Twenty-four acid lines of 1.6 mm end in this plug, which joins them, flange on flange, to 24 lines in a vacuum lid and comes off for washing. It seats on an oblong gland face, 30 x 36 mm with 12 mm corners, with M3 threads, cut in the gland's PP, at (0, 14) and (±5, -14) from its middle; the gland's recess, 24 x 22 mm with 4.5 mm corners and 5.5 mm deep, holds two soft rubber pads of 21 x 18 x 2 mm, with 3 mm corners and 1.5 mm holes for the lines, and between them the flanges in pairs, each 3 mm across and 0.3 mm thick. Pads and flanges must end up 3.5 mm thick together. The lines stand in six columns 3.1 mm apart, four to a column at 3.6 mm pitch, every other column shifted by 1.8 mm. The screw at (0, 14) also holds the eye, 6.5 mm across, of a wire tether that keeps pull off the lines. Vacuum reaches 0.8 bar, acid vapour is always present, and 50 plugs are needed a year.

The plug must press evenly on 24 flanges and stop at a fixed squeeze. A spigot 2 mm high does that: the recess is 5.5 mm deep, so 3.5 mm remain for pads and flanges when the plug's face meets the gland. The squeeze doesn't hang on torque, but the screws are turned only until the faces meet, as PP threads strip easily.

At an eighth of squeeze, pads of 328 mm² and about 2 MPa stiffness push back with some 82 N. Each pair of flanges squeezes the rubber over it by a further 0.6 mm, or 15% of the pads' 4 mm; over 24 x 5.3 = 127 mm² that adds 38 N. The push is thus about 120 N, and more as the rubber is confined. PP would creep under that, so the plug is milled from 6061, with a 3 mm flange. Black anodising only slows the vapour's attack, as strong acid dissolves the film; liquid acid must be wiped off at once, and a plug that shows bare or pitted metal must be replaced.

The spigot is 0.1 mm smaller than the recess all round, so it lines up the two sets of flanges. The flange copies the gland's outline. One screw on one side and two on the other let it fit one way only, so it can't go on back to front and cross its own lines.

The 1.8 mm holes let the lines slide through, and open in a 2.5 mm cone where the lines bend.

CAD program (CadQuery, mm):

```python
"""Coupling plug. The face that seats on the gland is z = 0."""

import cadquery as cq

CLEAR = {3: 3.4, 4: 4.5, 5: 5.5}
DRILL_POINT = 118
EDGE = 0.5
ALONG, ACROSS = 8, 6
LINE_PITCH = 1.8
LINE_FLARE = 2.5
GLAND_NECK = (30, 36, 12)
LEVELS, GLAND_ROW, GLAND_HOLE = ACROSS // 2, 3.1, 1.8
GLAND_HOLES = [(GLAND_ROW * (2 * level + lane % 2 - LEVELS + 0.5), LINE_PITCH * (lane - (ALONG - 1) / 2)) for level in range(LEVELS) for lane in range(ALONG)]
PAD_RECESS = (24, 22, 4.5)
SPIGOT_H = 2
SPIGOT_PLAY = 0.1
COUPLING_T = 3
COUPLING_SCREWS = [(0, 14), (-5, -14), (5, -14)]  # a plug fits one way only; the first screw holds the tether


def grown(outline, by):
    """Length, width and corner radius of a rounded rectangle, moved outward."""
    length, width, radius = outline
    return length + 2 * by, width + 2 * by, radius + by


def rounded(outline, height):
    """A rounded rectangle, extruded from z = 0."""
    length, width, radius = outline
    return cq.Workplane("XY").rect(length, width).extrude(height).edges("|Z").fillet(radius)


neck = rounded(GLAND_NECK, COUPLING_T).faces(">Z").edges().chamfer(EDGE)
spigot = rounded(grown(PAD_RECESS, -SPIGOT_PLAY), -SPIGOT_H).faces("<Z").edges().chamfer(EDGE)

plug = (
    neck.union(spigot)
    .faces(">Z")
    .workplane(origin=(0, 0, 0))
    .pushPoints(GLAND_HOLES)
    .cskHole(GLAND_HOLE, LINE_FLARE, DRILL_POINT)
    .faces(">Z")
    .workplane(origin=(0, 0, 0))
    .pushPoints(COUPLING_SCREWS)
    .hole(CLEAR[3])
)

result = plug
```
